- Fixed lower part of a bumper at the tip of a robot's arm: it covers a castor, guides the castor's sprung plunger, and carries a turning foam bumper.
- Datum: the tip's upright axis, z above the court.
- Above: the arm's disc, underside at z 60, with three 2.9 mm screws coming down on a 10.5 mm radius.
- Plunger: 11.9 mm in diameter. The castor's 20 mm flange has its top at z 31 and must stop after rising 3 mm.
- Castor: sweeps a radius of 21.7 mm below the flange.
- Bumper bush: bore 30.4 mm, z 40 to 59.6, flange 40 mm at its foot. The foam round it is 85 mm outside and needs 12 mm to give; below z 41.5 it leaves 75 mm free inside.
- Knock: 300 N sideways, at about z 49.
- Flat, dusty courts; 240 a year.

Three jobs share one axis here, so one sintered PA12 piece does them all, and only the plunger's bore is reamed.

The skirt is 61 mm in diameter: 42.5 - 30.5 leaves the foam its 12 mm. Its wall is 2.4 mm thick, which clears the swinging castor by 6.4 mm. It ends 6 mm above the court, low enough to hide the wheel.

A 6 mm plate closes the top, from z 34 to 40. Its underside stops the castor's flange after 3 mm, and its upper side carries the bush. From there a boss of 30 mm rises to the disc. The bush turns on it with 0.2 mm of play all round, and the 12 mm bore inside, 26 mm long, guides the plunger.

The knock acts 11 mm below the disc, a moment of 3.3 N m. That loads the worst screw with about 100 N. Pilot holes 10 mm deep give it enough nylon, with 3.3 mm of wall outside them.

The model, in FreeCAD:

```python
"""Skirt. Hides the castor; its boss is the ring's journal and the plunger's guide."""

import FreeCAD as App
import Part
from FreeCAD import Vector
from math import cos, radians, sin

Z = Vector(0, 0, 1)
PILOT = {2.2: 1.7, 2.9: 2.3}  # for thread-forming screws
DISC_Z = (60, 66)
SKIRT_D, SKIRT_Z, SKIRT_T, JOURNAL_D, JOURNAL_SCREWS = 61, (6, 40), 2.4, 30, 10.5
PLUNGER_D = 12
TIP_TRAVEL = 3
CASTOR_H = 31


def sine(angle):
    return sin(radians(angle))


def cosine(angle):
    return cos(radians(angle))


def polar(r, angle):
    return r * cosine(angle), r * sine(angle)


def hole(start, way, d, depth):
    return Part.makeCylinder(d / 2, depth, start, way)


def turned(profile):
    """Revolves (radius, height) about z."""
    points = [Vector(u, 0, v) for u, v in profile]
    face = Part.Face(Part.makePolygon(points + points[:1]))
    return face.revolve(Vector(0, 0, 0), Z, 360)


JOURNAL_HOLES = [polar(JOURNAL_SCREWS, a) for a in (0, 120, 240)]

r, (low, top), t, bore, stop = SKIRT_D / 2, SKIRT_Z, SKIRT_T, PLUNGER_D / 2, CASTOR_H + TIP_TRAVEL
skirt = turned([
    (r - t, low),
    (r - 1.5, low),
    (r, low + 1.5),
    (r, top),
    (JOURNAL_D / 2, top),
    (JOURNAL_D / 2, DISC_Z[0] - 0.6),
    (JOURNAL_D / 2 - 0.6, DISC_Z[0]),
    (bore, DISC_Z[0]),
    (bore, stop),
    (r - t, stop),
])
for x, y in JOURNAL_HOLES:
    skirt = skirt.cut(hole(Vector(x, y, DISC_Z[0]), -Z, PILOT[2.9], 10))

result = skirt
Part.show(result)
```
